- This leg carries the left side of a hexacopter on the ground.
- Datum: the floor under the rotor circle's centre; x left, y rear, z up, mm.
- It meets the underside of a 1.5 mm plate at z = 112, which has 3.2 mm holes at (35.5, −8.5) and (54.5, 18).
- A screw head, 5.7 mm across and 1.65 mm high, hangs from the plate at (50, −7).
- A locking knob, 16 mm across, hangs at (72.3, −14.1) down to z = 93, and to z = 84 while it is being removed.
- The battery needs the space within x = 23.
- Loads: 120 N upward in a hard landing; 50 N sideways at the sole.
- The craft must stand on a 10° slope, with its centre of mass at z = 127.5 over the datum.
- Grass, dust, 0 to 40 °C. 2,000 a year.

A single moulding in PA6-GF30 joins pad, struts and skid, so there are no joints between them to work loose on landing.

Two struts lean out from the pad to a skid at x = 97 and leave the knob's space free. The front strut deepens into a blade toward its root, where the sideways knock bends it most. A groove cores each strut from inside and leaves 3 mm flanks and a 3.8 mm back, which avoids thick sections that sink. Above z = 97 a web ties the struts together.

The skid is 124 mm long and 15 mm wide. Its flat sole runs from y = −65 to 33; on the slope the centre of mass shifts 127.5 × tan 10° = 22 mm, so it stays over the sole. The toe turns up 2.5 mm to slide over grass.

The pad is about 3.5 mm thick, with a 6.6 mm pocket, 2 mm deep, over the plate's screw head.

CAD program (build123d, mm):

```python
"""Left leg."""

import functools
import math
from build123d import *

LEG_H = 112  # floor to bottom plate
DRAFT = 1
M3_CLEAR = 3.2
SIDE_WALLS = [((50, -7), 100), ((43.5, 41.5), 94), ((39, 92), 100.5)]  # spacer walls above the plate: first screw and heading; only the first wall's first screw meets the pad
FRONT_STRUT = [(3, 93.5, 99, -36.5, 9), (8, 93.3, 99, -36.3, 6.6), (16, 92, 98, -35, 6), (32, 88, 95, -31.5, 5.4), (60, 75, 84.5, -25.8, 4.5),
               (85, 53.5, 66, -21.2, 4), (100, 36.5, 51.5, -17.6, 3.8), (109, 27, 41, -15.5, 3.8)]
REAR_STRUT = [(3, 93.5, 99, -3.5, 10), (8, 93.5, 99, -3.2, 7.8), (16, 93, 98.3, -2.6, 7.2), (32, 90.5, 96, -0.5, 6.7), (60, 81.5, 87.5, 3.3, 5.8),
              (85, 68, 75.5, 7, 5), (100, 58, 66.5, 9.3, 4.6), (109, 51, 61, 10, 4.5)]
STRUT_FLANK, STRUT_BACK = 3, 3.8  # walls round a groove that cores each strut from inside
STRUT_EDGE_R, STRUT_INNER_R, STRUT_DRAFT = 1.8, 1, 1
WEB_Z, WEB_T = 97, (3.5, 0.5)  # the struts are joined above this height; the web's thickness inward and outward of the parting
PAD_T, PAD_DRAFT = 3.5, 0.6  # the pad thickens from both edges toward the web
PAD = [(25.5, -19.8, 3), (47, -19.8, 4), (64, 3, 6), (63, 15, 6), (57, 24.5, 4), (47.5, 21, 4), (46, 10, 10), (25.5, -9, 5)]
PAD_POCKET = (6.6, 2)  # over the head of a wall screw
PAD_CORE, PAD_CORE_W = [(42, -12.5), (57, 9.5)], 5  # hollows the pad over the web
LEG_SCREWS = [(35.5, -8.5), (54.5, 18)]
SKID_X, SKID_Y, SKID_W, SKID_T = 97, (-79, 45), 15, 4
SKID_TOE, SKID_RISE, SKID_CORNER_R, SKID_CROWN = 11, (2.5, 0.5), 3.5, 5  # the rise of toe and heel
SOLE_W = 4  # flat band along the skid
SPINE_Y, SPINE_W, SPINE_H, SPINE_RUN_OUT = (-54, 16), 4, 1.5, 9  # rib along the skid's back, which the struts grow from
EDGE = 0.3  # half the corner radius at the bottom of the grooves


def rounded(corners):
    """A face inside corners (x, y, radius)."""
    with BuildSketch() as sketch:
        with BuildLine():
            FilletPolyline([corner[:2] for corner in corners], radius=[corner[2] for corner in corners], close=True)
        make_face()
    return sketch.sketch


def faired(rows, count):
    """Rows at even steps on a smooth curve through the given ones, for a loft without bulges."""
    steps = [math.dist(a, b) for a, b in zip(rows, rows[1:])]
    rates = [[(v - u) / h for u, v in zip(a, b)] for a, b, h in zip(rows, rows[1:], steps)]
    slopes = [rates[0], *([(p + q) / 2 for p, q in zip(a, b)] for a, b in zip(rates, rates[1:])), rates[-1]]
    result = []
    for i in range(count):
        s, k = i * sum(steps) / (count - 1), 0
        while k < len(steps) - 1 and s > steps[k]:
            s, k = s - steps[k], k + 1
        t, h = s / steps[k], steps[k]
        result.append([(1 - t) ** 2 * ((1 + 2 * t) * a + t * h * p) + t * t * ((3 - 2 * t) * b + (t - 1) * h * q)
                       for a, b, p, q in zip(rows[k], rows[k + 1], slopes[k], slopes[k + 1])])
    return result


def slope(rows, k, column):
    """Rate of a column along the first one, at row k."""
    a, b = rows[max(k - 1, 0)], rows[min(k + 1, len(rows) - 1)]
    return (b[column] - a[column]) / (b[0] - a[0])


def strut_body(rows):
    """A strut lofted through level sections, widest by its outer face."""
    sections = []
    for z, x0, x1, y, b in faired(rows, 30):
        inner = b - (x1 - x0) * math.tan(math.radians(STRUT_DRAFT))
        corners = [(x0, y - inner, STRUT_INNER_R), (x1, y - b, STRUT_EDGE_R), (x1, y + b, STRUT_EDGE_R), (x0, y + inner, STRUT_INNER_R)]
        sections.append(Pos(0, 0, z) * rounded(corners).wire())
    return Solid.make_loft(sections)


def strut_groove(rows):
    rows, sections = faired(rows, 30), []
    for k, (z, x0, x1, y, b) in enumerate(rows):
        x0, x1, b = x0 - 2, x1 - STRUT_BACK * math.hypot(1, slope(rows, k, 2)), b - STRUT_FLANK
        mouth = b + (x1 - x0) * math.tan(math.radians(STRUT_DRAFT))
        sections.append(Pos(0, 0, z) * rounded([(x0, y - mouth, 0), (x1, y - b, 2 * EDGE), (x1, y + b, 2 * EDGE), (x0, y + mouth, 0)]).wire())
    return Solid.make_loft(sections)


def strut_at(rows, z):
    """A strut's row at any height."""
    rows = faired(rows, 200)
    a, b = next((a, b) for a, b in zip(rows, rows[1:]) if z <= b[0] or b is rows[-1])
    return [u + (v - u) * (z - a[0]) / (b[0] - a[0]) for u, v in zip(a, b)]


def leg_parting(z):
    """Where the mould parts at that height, from the front strut to the rear strut."""
    (_, _, front_x, front_y, front_b), (_, _, rear_x, rear_y, rear_b) = strut_at(FRONT_STRUT, z), strut_at(REAR_STRUT, z)
    return (front_x - STRUT_EDGE_R, front_y + front_b - STRUT_EDGE_R), (rear_x - STRUT_EDGE_R, rear_y - rear_b + STRUT_EDGE_R)


def leg_web():
    sections, (inward, outward) = [], WEB_T
    for i in range(5):
        z = WEB_Z + i * (LEG_H - PAD_T - WEB_Z) / 4
        (xa, ya), (xb, yb) = leg_parting(z)
        sections.append(Wire.make_polygon([(xa - inward, ya, z), (xa + outward, ya, z), (xb + outward, yb, z), (xb - inward, yb, z)]))
    return Solid.make_loft(sections)


def leg_skid():
    (y0, y1), middle = SKID_Y, SKID_T / 2
    with BuildPart() as skid:
        with BuildSketch(Plane.YZ.offset(SKID_X)):
            with BuildLine(mode=Mode.PRIVATE) as runner:
                FilletPolyline((y0 + middle, middle + SKID_RISE[0]), (y0 + SKID_TOE, middle), (y1 - SKID_TOE, middle), (y1 - middle, middle + SKID_RISE[1]), radius=2 * SKID_TOE)
            SlotArc(runner.wire(), SKID_T)
        extrude(amount=SOLE_W / 2, both=True, taper=DRAFT)
        for side in skid.faces().filter_by(Plane.YZ):
            extrude(side, amount=(SKID_W - SOLE_W) / 2, taper=SKID_CROWN)
        fillet([edge for face in skid.faces().filter_by(Plane.YZ) for edge in face.edges()], 1.2)
        with BuildSketch():
            with Locations((SKID_X, (y0 + y1) / 2)):
                RectangleRounded(SKID_W + 0.2, y1 - y0 + 0.2, SKID_CORNER_R)
        extrude(amount=2 * SKID_T, both=True, mode=Mode.INTERSECT)
        with BuildSketch(Plane.YZ.offset(SKID_X)):
            with Locations((sum(SPINE_Y) / 2, SKID_T - SPINE_H / 2)):
                Trapezoid(SPINE_Y[1] - SPINE_Y[0], 1.5 * SPINE_H, math.degrees(math.atan(1.5 * SPINE_H / SPINE_RUN_OUT)), align=(Align.CENTER, Align.MIN))
        extrude(amount=SPINE_W / 2, both=True, taper=2 * SKID_CROWN)
    return skid.part


def pad_undersides():
    """The planes of the pad's underside, inward and outward of the web."""
    inward = Plane(Pos(PAD[0][0], 0, LEG_H - PAD_T) * Rot(0, PAD_DRAFT, 0))
    front, rear = (Vector(x, y, LEG_H).project_to_plane(inward) for x, y in leg_parting(LEG_H - PAD_T))
    return inward, Plane(front, z_dir=inward.z_dir.rotate(Axis(front, rear - front), -3 * PAD_DRAFT))


def leg_pad():
    outline, depth = rounded(PAD), PAD_T + 1
    with BuildPart() as pad:
        with BuildSketch(Plane.XY.offset(LEG_H - depth)):
            add(outline)
        with BuildSketch(Plane.XY.offset(LEG_H)):
            add(outline)
            offset(amount=-depth * math.tan(math.radians(3 * DRAFT)))
        loft(ruled=True)
        for plane in pad_undersides():
            split(bisect_by=plane)
    return pad.part


@functools.cache
def make_left_leg():
    struts = [strut_body(rows) for rows in (FRONT_STRUT, REAR_STRUT)]
    grooves = [strut_groove(rows) for rows in (FRONT_STRUT, REAR_STRUT)]
    web, skid, pad = leg_web(), leg_skid(), leg_pad()
    with BuildPart() as leg:
        add(struts)
        add(grooves, mode=Mode.SUBTRACT)
        add([web, skid, pad])
        with Locations((*SIDE_WALLS[0][0], LEG_H)):
            Hole(PAD_POCKET[0] / 2, PAD_POCKET[1])
        with BuildSketch(Plane.XY.offset(LEG_H)):
            with BuildLine(mode=Mode.PRIVATE) as middle:
                Line(*PAD_CORE)
            SlotArc(middle.wire(), PAD_CORE_W)
        extrude(amount=-PAD_POCKET[1], taper=3 * DRAFT, mode=Mode.SUBTRACT)
        with Locations([(x, y, LEG_H) for x, y in LEG_SCREWS]):
            Hole(M3_CLEAR / 2, PAD_T + 0.5)
    return leg.part


result = make_left_leg()
```
